The lower half of a quadcopter's nose closes the upper shell and forms the bay in which a camera gimbal hangs. Measured in mm from mid-length, centreline and floor (x left, y aft, z up), it meets the shell at z 76, with bosses for 2 mm thread-forming screws at (±33, -89) and (±33.5, -57.5), the rear pair through 1.6 mm lugs of the frame that lie between at z 76, the frame's front face at y -27, and the cover below the neck at z 34; camera barrels of 14.9 mm sit on the seam at x ±30, joined by a visor that reaches down to z 73.8 in the middle and 69.6 beside them, and the front hinges at (±32, -40.5) have their floor at z 73. Two gimbal dampers with 6 mm necks hang at (±17.5, -81) from a face at z 84.2, the gimbal's carrier is 44 mm wide, and folded propeller hubs pass below the nose at z 62. The gimbal's guard fits into recesses in the bay's side walls, 0.55 mm deep from y -76 to -70, open below and up to z 72. Nearly all the weight of the 0.15 kg gimbal hangs here, outdoors and in parcels; 20,000 are needed a year.

This is a large visible skin with a deep pocket in it, needed 20,000 times a year, so I mould it in PC-ABS, which takes knocks, with 1.4 mm walls.

The bay is about 56 mm wide at the dampers, which leaves the 44 mm carrier room to sway. Its roof rises above the seam to put the damper face at z 84.2, and two 6 mm holes take the necks. Between bay and outer skin the part is a hollow trough, so no wall becomes a thick block.

The four screws sit in 4.2 mm wells, with 1.6 mm of plastic between head and seam. The skin ends 0.2 mm below the hinge floors, and the rear edge stands 0.1 mm off the frame. That tall edge needs a slide in the mould. Under each camera barrel the skin ends on a 0.6 mm land instead of a feather edge.

The model, in FreeCAD:

```python
"""Nose underside."""

import math
import FreeCAD as App
import Part
from FreeCAD import Vector

WALL, GAP, DRAFT = 1.4, 0.1, 0.7
LEAN = 3
CORNER_R = 0.8
CLEAR = 2.3
WELL = 4.2
NOSE_SEAM, TOP_SEAM, BELLY_SEAM = 76, 86, 34
FLANK = 30
FRAME_FRONT = -27
NOSE = [(-111.5, 2, 75, 77.5, 2.4), (-111, 9, 72.5, 81.5, 2.5), (-110, 14.5, 70.5, 84.5, 2.6), (-108, 21, 68, 87.7, 2.8), (-105.5, 27, 66.5, 90, 2.9),
        (-103, 32, 65.5, 91.3, 3), (-100.5, 36, 64.5, 92, 3), (-97, 38.5, 64, 92.6, 3), (-88, 41, 63.3, 93.4, 3), (-72, 43, 63, 94.6, 3),
        (-55, 43.5, 63, 96.5, 3.2), (-40, 43.5, 63, 98.5, 3.1), (-25, 39, 63.5, 100.7, 2.6), (-12, 34, 64, 102.5, 2.3), (2, 31.5, 64, 103.5, 2.2)]
SHOULDER = [(50, -42.5, 0), (30.5, -28.3, 5), (30.5, 4, 0), (50, 4, 0)]  # scallop in which the front arm lies
CHEEK_FRONT = -39
GIMBAL_BAY = [(28.2, -20, 0), (28.2, -40, 6), (26.8, -49, 20), (29.3, -72, 40), (27.5, -94.5, 19)]
BAY_ROOF, BAY_STEP, BAY_SHELF, CHANNEL = 84.2, -56, 66.3, 13
BAY_RECESS = (-76, -70, 72, 0.55)  # for the gimbal guard: from y, to y, top, depth; open below
EYE_X = 30
EYE_BACK = -98.3
EYE_D = 14.9
EYE_LIP = [(25.5, -106), (27, -103, 2), (32, -99.9, 8), (39, -98.6), (39, -106)]  # under each barrel the skin ends on a land of 0.6
VISOR = [(13.5, 73.8, 4), (26.5, 69.6, 0), (31, 69.6, 0), (31, 82.4, 0), (26.5, 82.4, 0), (16, 79.2, 20)]
NOSE_SCREWS, NOSE_SCREW_SEAT = ((33, -89), (33.5, -57.5)), 74.4
FRONT_HINGE, FRONT_MOTOR, FRONT_SWING = (32, -40.5, 73), (42.5, 104, 84), -107
BEAM_OFFSET = 4
KNUCKLE = 9
DAMPER_NECK = 6
FRONT_DAMPER = (17.5, -81)


def tan(degrees):
    return math.tan(math.radians(degrees))


def spot(axis, at, u, v):
    """A point of an outline: across x it is drawn in (y, z), across y in (x, z), across z in (x, y)."""
    return {"x": Vector(at, u, v), "y": Vector(u, at, v), "z": Vector(u, v, at)}[axis]


def outline(points, axis, level, inset=0.0):
    """A closed wire through corners (u, v) or (u, v, radius), drawn inset further in."""
    p, n = [Vector(q[0], q[1], 0) for q in points], len(points)
    hand = math.copysign(1, sum(p[k - 1].cross(p[k]).z for k in range(n)))
    corners = []
    for k in range(n):
        a, b = (p[k] - p[k - 1]).normalize(), (p[(k + 1) % n] - p[k]).normalize()
        turn, middle = math.atan2(a.cross(b).z, a.dot(b)), (a + b).normalize()
        at = p[k] + Vector(-middle.y, middle.x, 0) * (hand * inset / math.cos(turn / 2))
        r = max(points[k][2] - inset * math.copysign(1, turn * hand), 0.1) if len(points[k]) > 2 and points[k][2] else 0
        leg = r * abs(math.tan(turn / 2))
        corners.append((at - a * leg, at + (b - a).normalize() * (r / math.cos(turn / 2) - r), at + b * leg) if r else (at, None, at))
    edges = []
    for (start, crown, end), following in zip(corners, corners[1:] + corners[:1]):
        if crown:
            edges.append(Part.Arc(*(spot(axis, level, q.x, q.y) for q in (start, crown, end))).toShape())
        if (end - following[0]).Length > 1e-6:
            edges.append(Part.LineSegment(*(spot(axis, level, q.x, q.y) for q in (end, following[0]))).toShape())
    return Part.Wire(edges)


def prism(points, a, b, draft=0.0, axis="z", inset=0.0):
    """An outline extruded from a to b along an axis; it narrows toward b by the draft."""
    first = outline(points, axis, a, inset)
    if not draft:
        return Part.Face(first).extrude(spot(axis, b - a, 0, 0))
    return Part.makeLoft([first, outline(points, axis, b, inset + abs(b - a) * tan(draft))], True, True)


def rect(u0, u1, v0, v1, r=0.0):
    return [(u0, v0, r), (u1, v0, r), (u1, v1, r), (u0, v1, r)]


def block(x0, x1, y0, y1, z0, z1, r=0.0, draft=0.0):
    return prism(rect(x0, x1, y0, y1, r), z0, z1, draft)


def peg(u, v, a, b, d, draft=0.0, axis="z"):
    """A round boss or hole from a, where it is d across, to b."""
    start, way = spot(axis, a, u, v), spot(axis, math.copysign(1, b - a), 0, 0)
    if draft:
        return Part.makeCone(d / 2, d / 2 - abs(b - a) * tan(draft), abs(b - a), start, way)
    return Part.makeCylinder(d / 2, abs(b - a), start, way)


def symmetric(half):
    return [*half, *((-q[0], *q[1:]) for q in half[::-1])]


def pairs(places):
    return [(side * x, *rest) for x, *rest in places for side in (1, -1)]


def both(*shapes):
    return [*shapes, *(s.mirror(Vector(0, 0, 0), Vector(1, 0, 0)) for s in shapes)]


def clean(shape):
    """A shape with the faces and edges merged that lie on the same geometry."""
    unify = Part.ShapeUpgrade.UnifySameDomain(shape, True, True, True)
    unify.allowInternalEdges(False)
    unify.build()
    return unify.shape()


def middle_of(edge):
    return edge.valueAt((edge.FirstParameter + edge.LastParameter) / 2)


def creases(solid):
    """The edges at which a solid's faces meet at an angle."""
    found = []
    for edge in solid.Edges:
        faces = solid.ancestorsOfType(edge, Part.Face)
        if len(faces) == 2:
            a, b = (f.normalAt(*f.Surface.parameter(middle_of(edge))) for f in faces)
            if a.getAngle(b) > math.radians(20):
                found.append(edge)
    return found


def rounded(solid, r):
    """A solid with the rim of its lowest face rounded."""
    return solid.makeFillet(r, min(solid.Faces, key=lambda f: f.CenterOfMass.z).Edges)


def spline(points, ways):
    """A cubic spline through points at the parameters 0, 1, 2 ..., with the given derivatives at its ends."""
    n = len(points) - 1
    shares, sums = [0], [points[0] + ways[0] * (1 / 3)]
    for i in range(1, n):
        before, after = 1 / 4 if i == 1 else 1 / 6, 1 / 4 if i == n - 1 else 1 / 6
        pivot = 1 - before - after - before * shares[-1]
        sums.append((points[i] - sums[-1] * before) * (1 / pivot))
        shares.append(after / pivot)
    poles = [points[n], points[n] - ways[1] * (1 / 3)]
    for i in range(n - 1, -1, -1):
        poles.append(sums[i] - poles[-1] * shares[i])
    poles.append(points[0])
    curve = Part.BSplineCurve()
    curve.buildFromPolesMultsKnots(poles[::-1], [4] + [1] * (n - 1) + [4], [float(k) for k in range(n + 1)], False, 3)
    return curve.toShape()


def section(y, half, z0, n, mid, slope):
    """A full-bodied section across Y, below its widest line mid; it leans in by the draft."""
    high = z0 - mid
    lean, turns = min(slope * abs(high), 0.6 * half), [k * math.pi / 400 for k in range(401)]
    rise = [abs(math.sin(t)) ** (2 / n) if 0 < k < 400 else 0 for k, t in enumerate(turns)]
    fine = [Vector(-(half - lean * r) * math.copysign(abs(math.cos(t)) ** (2 / n), math.cos(t)), y, mid + high * r) for t, r in zip(turns, rise)]
    run = [0]
    for a, b in zip(fine, fine[1:]):
        run.append(run[-1] + (b - a).Length)
    points, i = [fine[0]], 0
    for k in range(1, 16):
        s = run[-1] * k / 16
        while run[i + 1] <= s:
            i += 1
        points.append(fine[i] + (fine[i + 1] - fine[i]) * ((s - run[i]) / (run[i + 1] - run[i])))
    points.append(fine[-1])
    ways = [Vector(lean, 0, way * high).normalize() * (run[-1] / 16) for way in (1, -1)]
    return Part.Wire([spline(points, ways), Part.LineSegment(fine[-1], fine[0]).toShape()])


def even(rows, count):
    """Rows at even steps, on curves that pass through the given ones and never overshoot them."""
    steps = [math.hypot(b[0] - a[0], max(abs(v - u) for u, v in zip(a[1:4], b[1:4]))) for a, b in zip(rows, rows[1:])]
    rates = [[(v - u) / h for u, v in zip(a, b)] for a, b, h in zip(rows, rows[1:], steps)]
    slopes = [rates[0], *([2 * p * q / (p + q) if p * q > 0 else 0 for p, q in zip(a, b)] for a, b in zip(rates, rates[1:])), rates[-1]]
    out = []
    for i in range(count):
        s, k = i * sum(steps) / (count - 1), 0
        while k < len(steps) - 1 and s > steps[k]:
            s, k = s - steps[k], k + 1
        t, h = s / steps[k], steps[k]
        out.append([(1 + 2 * t) * (1 - t) ** 2 * a + t * (1 - t) ** 2 * h * p + t * t * (3 - 2 * t) * b + t * t * (t - 1) * h * q for a, b, p, q in zip(rows[k], rows[k + 1], slopes[k], slopes[k + 1])])
    return out


def half_body(rows, count=22, draft=1.5):
    """A smooth solid through rows (y, half width, bottom, top, fullness, widest line), below that line."""
    wires = [section(y, half, z0, n, mid, tan(draft)) for y, half, z0, _, n, mid in even(rows, count)]
    return Part.makeLoft(wires, True, False, False, 8)


def nose_loft(wall=0.0):
    """Nose and neck below the seam; with a wall, the room inside."""
    rows = []
    for y, half, z0, z1, n in NOSE:
        share, back = min(1, half / 36) * wall, wall * min(1, max(0, (-92 - y) / 10))
        rows.append((y + back, half - share, z0 + share, z1 - share, n, NOSE_SEAM + (wall > 0) * 0.6))
    return half_body(rows, 28)


def scallops(wall=0.0):
    level = FRONT_HINGE[2]
    return both(prism(SHOULDER, level + 14, level - 26, -9, inset=14 * tan(9) - wall))


def nose(wall=0.0):
    """The nose with the scallops behind its shoulders."""
    return nose_loft(wall).cut(scallops(wall))


def open_arm_place():
    """Where the open left front arm lies: x runs along it, z outboard and y up."""
    hinge, motor = FRONT_HINGE, FRONT_MOTOR
    length = math.sqrt(math.dist(hinge[:2], motor[:2]) ** 2 - BEAM_OFFSET ** 2)
    heading = math.degrees(math.atan2(motor[1] - hinge[1], motor[0] - hinge[0]) + math.atan2(BEAM_OFFSET, length))
    return App.Placement(Vector(*hinge), App.Rotation(Vector(0, 0, 1), heading + FRONT_SWING) * App.Rotation(Vector(1, 0, 0), 90))


def visor_outline(clear=0.0, front=-115):
    return prism(symmetric(VISOR), front, EYE_BACK, axis="y", inset=-clear)


def visor_notch():
    return [visor_outline(0.05), *both(peg(EYE_X, NOSE_SEAM, -115, EYE_BACK + 0.05, EYE_D + GAP, axis="y"))]


def arm_gap(end):
    """Where the open left front arm leaves the nose, from just beyond the seam down to an end; its edges lean in."""
    top = NOSE_SEAM - FRONT_HINGE[2] + 1
    lean = (top - end) * tan(LEAN)
    x0, x1, z0, z1 = 2, 24, -6, KNUCKLE + 0.7
    gap = Part.makeWedge(x0 + lean, end, z0 + lean, z0, x0, x1 - lean, top, z1 - lean, z1, x1)
    return gap.transformed(open_arm_place().toMatrix())


def bay_plan(grow=0.0):
    return prism(symmetric(GIMBAL_BAY), BELLY_SEAM - 1, 90, DRAFT, inset=-grow)


def gimbal_bay(grow=0.0):
    """The hollow under the nose: deep over the yaw motor, a channel for the carrier, shelves under the hinges; its corners are round on both sides of the wall."""
    shelves = both(rounded(prism(rect(CHANNEL, 40, BAY_STEP, -10, 4), BAY_SHELF + grow, 95, -DRAFT - 4, inset=grow), CORNER_R + WALL - grow))
    roof = prism([(-100, BAY_ROOF + grow), (-62, BAY_ROOF + grow, 10), (-32, BAY_SHELF + 0.6 + grow, 6), (-10, BAY_SHELF + 0.6 + grow), (-10, 99), (-100, 99)], -45, 45, axis="x")
    bay = bay_plan(grow).cut([*shelves, roof]).Solids[0]
    corners = []
    for e in creases(bay):
        box = e.optimalBoundingBox()
        if box.ZMin > BAY_SHELF - GAP and box.YMin < FRAME_FRONT + 6:
            corners.append(e)
    return bay.makeFillet(CORNER_R + grow, corners)


def bulkhead(shift=0.0):
    """All that lies behind the frame's front face, which leans forward."""
    face = [(FRAME_FRONT + shift + (TOP_SEAM - z) * tan(0.6), z) for z in (0, 130)]
    return prism([*face, (150, 130), (150, 0)], -90, 90, axis="x")


def hinge_relief():
    """What the nose underside leaves free for the front hinges."""
    relief = block(19, 50, -48, 0, FRONT_HINGE[2] - 0.2, 90).fuse(arm_gap(-0.2))
    return both(clean(relief).Solids[0])


def nose_room(bay_wall):
    """The trough between the lower skin and the wall of the gimbal bay."""
    room = nose_loft(WALL).cut(bay_wall).common(block(-60, 60, -120, FRAME_FRONT + 1, 50, 90))
    room = clean(room).Solids[0]
    roots = [e for e in creases(room) if e.optimalBoundingBox().ZMax < BAY_SHELF + WALL - 0.3 and middle_of(e).y < FRAME_FRONT + 0.9]
    return room.makeFillet(CORNER_R, roots).cut(scallops(WALL))


def make_nose_underside():
    cheek = [(FRAME_FRONT + 2, BELLY_SEAM), (CHEEK_FRONT, BELLY_SEAM), (CHEEK_FRONT - 1, 64.5, 11), (CHEEK_FRONT - 16, 65.5), (CHEEK_FRONT - 16, 68), (FRAME_FRONT + 2, 68)]
    front, rear, top, depth = BAY_RECESS
    bay_wall = gimbal_bay(WALL)

    cheeks = prism(cheek, -35, 35, axis="x").common(block(-FLANK - 0.1, FLANK + 0.1, -70, 0, 69, BELLY_SEAM - 1, draft=DRAFT))
    p = clean(nose().fuse(cheeks))
    p = clean(p.cut(nose_room(bay_wall)))

    inside = [peg(x, y, NOSE_SEAM, 60, WELL + 2.4, -DRAFT) for x, y in pairs(NOSE_SCREWS)]
    inside += both(bay_plan(WALL + depth).common(block(20, 35, front - WALL, rear + WALL, top + WALL, 55, draft=-2)))
    skin = nose(WALL / 2)
    p = clean(p.fuse([s for shape in inside for s in shape.common(skin).Solids]))
    p = clean(p.fuse(bay_wall.common(block(-40, 40, -100, -20, NOSE_SEAM - 0.5, 90)).Solids))

    p = clean(p.cut([gimbal_bay(), bulkhead(-GAP)]))
    p = clean(p.cut(hinge_relief()))
    p = clean(p.cut(visor_notch()))
    p = clean(p.cut(both(prism(EYE_LIP, NOSE_SEAM, 60, -DRAFT))))
    p = clean(p.cut([s for x, y in pairs(NOSE_SCREWS) for s in (peg(x, y, NOSE_SCREW_SEAT, 60, WELL, -DRAFT), peg(x, y, 70, 80, CLEAR))]))
    p = clean(p.cut([peg(x, y, BAY_ROOF - 1, BAY_ROOF + 3, DAMPER_NECK) for x, y in pairs([FRONT_DAMPER])]))
    return clean(p.cut(both(bay_plan(depth).common(block(20, 35, front, rear, top, 55, draft=-2)))))


result = make_nose_underside()
Part.show(result)
```
